- Closes the underside of a plastic joystick case that stands on a metal table, and keeps chips away from the wiring.
- The case has a round recess, 62.8 mm across and 6 mm deep, open downward. In its floor is a 46 mm hole for the wiring; the ring between is solid plastic.
- A cable duct, 11 mm across, leaves toward the rear. Its axis is 8 mm above the recess's floor.
- Nothing may stand out below the case, or it would rock and scratch.
- It carries no load but a knock while the case is off the table.
- Opened rarely; 40 a year.

Since the case must stand flat, lid and screw heads share 6 mm. A 3 mm sheet with 2.4 mm heads takes 5.4 mm and leaves 0.6 mm to the table.

I laser-cut a 62 mm disc from S235, which gives 0.4 mm of play all round. There is no bend and no thread; tumbling takes off the edge, and zinc keeps rust away. The load would allow a thinner sheet.

Three 3.2 mm holes lie on a radius of 26.5 mm, near the middle of the solid ring, for 2.9 mm tapping screws. Their place round the circle matters: the duct's lower side is only 2.5 mm above the ring, and a screw at the rear would run into it. So one hole lies at the front, and the other two 60 degrees either side of the rear.

CAD program (CadQuery, mm):

```python
"""Joystick lid."""

import cadquery as cq

JOYSTICK_LID_D = 62
JOYSTICK_LID_T = 3

result = (
    cq.Workplane("XY")
    .circle(JOYSTICK_LID_D / 2)
    .extrude(-JOYSTICK_LID_T)
    .polarArray(26.5, -90, 360, 3)
    .circle(3.2 / 2)
    .cutBlind(-JOYSTICK_LID_T)
)
```
